Road wheels on this small tracked robot are made of two discs that turn together on a fixed steel journal. Design the outer one, whose face shows and should look like a tank wheel. 30,000 a year.

Datum: wheel's outer face; depths run inward.
- Journal: 6.3 mm at its end, 14.3 mm deep, widening inward by 0.6° a side. An 8 mm washer and a 7 mm screw head, 4.5 mm high together, stand on that end and keep the wheel on, with 0.2 mm of play.
- Inner disc: a 13 mm hub face at 16.5 mm, with a 9.8 mm socket 14 mm deep.
- Tyre: 43.1 mm bore, 4.5 mm wide, flush with the face.
- Track guide horns pass from 6.2 mm deep, and reach in to 20 mm radius.
- Bearing load near this disc: 29 N driving, 93 N stalled. Greased, dusty.

A plain bore is enough for the load: 29 N over 6.5 × 9.1 mm is 0.5 MPa in driving and 1.6 MPa at stall. The bore starts at 6.5 mm, 14.5 mm deep, and opens inward by the journal's own 0.6°. That serves as mould draft, yet the bore bears over its whole length.

It runs through a 9.6 mm spigot, 7.5 mm long, which centres the inner disc and is glued into it. The spigot fills only part of the socket, and the space left beyond holds grease.

From the front, a 9.2 mm hole takes the washer and screw head. Its floor leaves a ledge round the bore for the washer to retain.

The tyre sits on a 43 mm rim against a 46 mm flange. The flange ends 5.7 mm deep, 0.5 mm short of the horns. The face is dished 5.4 mm, with a raised hub ring and six bolt heads. ABS is moulded at walls of about 1.8 mm and glues well.

CAD program (CadQuery, mm):

```python
"""Outer disc."""

from math import radians, tan
import cadquery as cq

WALL = 1.8
RIM_D, FLANGE_D, FLANGE_T, RIM_LIP = 43, 46, 1.2, 0.9
OUTER_TYRE_W = 4.5
DISH_DEPTH, DISH_FLOOR_D, HUB_RING_D, HUB_RING_H = 5.4, 19, 16, 1
HUB_BOLTS, HUB_BOLT_CIRCLE, HUB_BOLT_D, HUB_BOLT_H = 6, 12.6, 1.4, 0.8
HEAD_HOLE_D, HEAD_DEPTH = 9.2, 14.5
HUB_D = 13
HUB_JOINT = 16.5
SPIGOT_D = 9.6
SPIGOT_L = 7.5
WHEEL_BORE = 6.5
LEAD_IN = 0.4
ROOT_R = 0.3
DRAFT_ANGLE, LEAN = 0.6, 0.1  # LEAN: the draft of a wall up to 10 deep
DRAFT = tan(radians(DRAFT_ANGLE))


def half_section(points, roots, root_r):
    """A closed outline of (radius, z), to be revolved about z. root_r rounds the inside corners listed in roots."""
    corners = [cq.Vector(*root) for root in roots]
    return (
        cq.Sketch()
        .polygon(points + points[:1])
        .vertices()
        .filter(lambda v: any((v.Center() - corner).Length < 1e-5 for corner in corners))
        .fillet(root_r)
        .reset()
    )


def bore_at(depth):
    """A point of the one cone that both discs' bores lie on."""
    return WHEEL_BORE / 2 + (depth - HEAD_DEPTH) * DRAFT, -depth


rim, hub, hole, spigot, ring = RIM_D / 2, HUB_D / 2, HEAD_HOLE_D / 2, SPIGOT_D / 2, HUB_RING_D / 2
back, end, tip, floor = OUTER_TYRE_W + FLANGE_T, HUB_JOINT + SPIGOT_L, spigot - SPIGOT_L * DRAFT, DISH_FLOOR_D / 2
face = [(hole - HEAD_DEPTH * DRAFT, -HEAD_DEPTH), (hole, HUB_RING_H - DISH_DEPTH), (ring, HUB_RING_H - DISH_DEPTH), (ring, -DISH_DEPTH),
        (floor, -DISH_DEPTH), (rim - RIM_LIP - LEAD_IN, -RIM_LIP), (rim - RIM_LIP, 0), (rim - LEAD_IN, 0)]
tyre_seat = [(rim - LEAN, -LEAD_IN), (rim, -OUTER_TYRE_W), (FLANGE_D / 2, -OUTER_TYRE_W), (FLANGE_D / 2, -back), (rim - WALL + LEAN, -back)]
underside = [(rim - WALL, -RIM_LIP - WALL - LEAD_IN), (rim - WALL - LEAD_IN, -RIM_LIP - WALL), (floor, -DISH_DEPTH - WALL), (hub + 2 * LEAN, -DISH_DEPTH - WALL), (hub, -HUB_JOINT)]
bearing_end = [(spigot, -HUB_JOINT), (tip, LEAD_IN - end), (tip - LEAD_IN, -end), (bore_at(end)[0] + LEAD_IN, -end), bore_at(end - LEAD_IN), bore_at(HEAD_DEPTH)]
roots = [face[0], face[3], tyre_seat[1], underside[1], underside[3], bearing_end[0]]

disc = (
    cq.Workplane("XZ")
    .placeSketch(half_section(face + tyre_seat + underside + bearing_end, roots, ROOT_R))
    .revolve(360, (0, 0, 0), (0, 1, 0))
)
bolts = (
    cq.Workplane("XY", origin=(0, 0, HUB_RING_H - DISH_DEPTH))
    .polarArray(HUB_BOLT_CIRCLE / 2, 0, 360, HUB_BOLTS)
    .polygon(6, HUB_BOLT_D)
    .extrude(HUB_BOLT_H)
)

result = disc.union(bolts)
```
